Exhaust gas from a vacuum pump needs a chamber that quietens it before the check valve. The chamber hangs under the pump. End pieces and two hanging blocks, all stainless 304, will be made to suit it and must join it gas-tight.

Sizes in mm, x along the pump from the last stage's outlet:

- Outlet at x 0: a port 8 long and 24 wide, from above.
- Relief valve at x 120: a cage 28 across reaches in from above. Its block is 44 long.
- The check valve joins at x −91. The other end is shut.
- A return tube, 22 outside and 20 inside, runs inside from the valve to x 89.
- Room: the chamber passes between two legs 48 apart, and between a plate above and a deck 47 below it.
- Gas: up to 0.3 bar above atmosphere, hot, with water vapour.

Build rate: 1,000 a year.

Standard round tube suits a welded chamber: it is sawn to length, and only two openings are milled. 304 stands the hot vapour and welds to the end pieces and blocks.

The tube is 40 mm across, which leaves 4 mm to each leg and 7 mm of height to share between plate and deck. Its 37 mm bore leaves 695 mm² round the return tube, over twice that tube's own 314 mm², so the shell itself does not narrow the gas way.

Pressure asks little of the 1.5 mm wall: 0.03 MPa x 18.5 / 1.5 = 0.4 MPa.

The length is 260 mm, from the check valve to 27 mm beyond the relief valve's block. An 8 x 24 mm slot repeats the outlet port. A 29 mm hole lets the relief cage in with 0.5 mm all round. Both cut only the upper wall, so the underside stays whole.

The model, in build123d:

```python
"""Silencer shell. Here x starts at the check valve's end, so the outlet lies at x 91; z = 0 is the tube's axis."""

from build123d import *

UP = (Align.CENTER, Align.CENTER, Align.MIN)
DOWN = (Align.CENTER, Align.CENTER, Align.MAX)
STAGE_WIDTHS = (70, 32, 18, 12, 10)
PARTITIONS = (16, 14, 14, 14)
CASING_X1 = 110
STAGES = [(CASING_X1 - sum(STAGE_WIDTHS[:k + 1]) - sum(PARTITIONS[:k]), w) for k, w in enumerate(STAGE_WIDTHS)]  # start, width
PASSAGE_W = 24
POCKET_R = 3.2
OUTLET_PORT = (8, PASSAGE_W)
OUTLET_X = STAGES[-1][0] + STAGE_WIDTHS[-1] / 2
LID_XS = [OUTLET_X + 60 * k for k in range(4)]
LEAD_IN = 0.5
PIPE_WALL = 1.5
SILENCER_D = 40
SILENCER_X0 = -176
SILENCER_L = 260
RELIEF_X = LID_XS[2]
CAGE_D = 28
CAGE_HOLE = CAGE_D + 2 * LEAD_IN


def rod(d, start, end, plane=Plane.XY, mode=Mode.ADD):
    with Locations(plane.offset(start)):
        Cylinder(d / 2, end - start, align=UP, mode=mode)


def drill(d, depth, plane, places=((0, 0),)):
    """Holes that go into the face on that plane."""
    with Locations(plane), Locations(*places):
        Cylinder(d / 2, depth, align=DOWN, mode=Mode.SUBTRACT)


def pocket(x0, x1, width, top, depth):
    with BuildSketch(Plane.XY.offset(top)) as sketch, Locations(((x0 + x1) / 2, 0)):
        RectangleRounded(x1 - x0, width, POCKET_R)
    extrude(sketch.sketch, -depth, mode=Mode.SUBTRACT)


def outlet_slot(x, top, depth):
    pocket(x - OUTLET_PORT[0] / 2, x + OUTLET_PORT[0] / 2, OUTLET_PORT[1], top, depth)


with BuildPart() as part:
    rod(SILENCER_D, 0, SILENCER_L, Plane.YZ)
    rod(SILENCER_D - 2 * PIPE_WALL, 0, SILENCER_L, Plane.YZ, Mode.SUBTRACT)
    outlet_slot(OUTLET_X - SILENCER_X0, SILENCER_D, SILENCER_D)
    drill(CAGE_HOLE, SILENCER_D, Plane.XY.offset(SILENCER_D), [(RELIEF_X - SILENCER_X0, 0)])

result = part.part
```
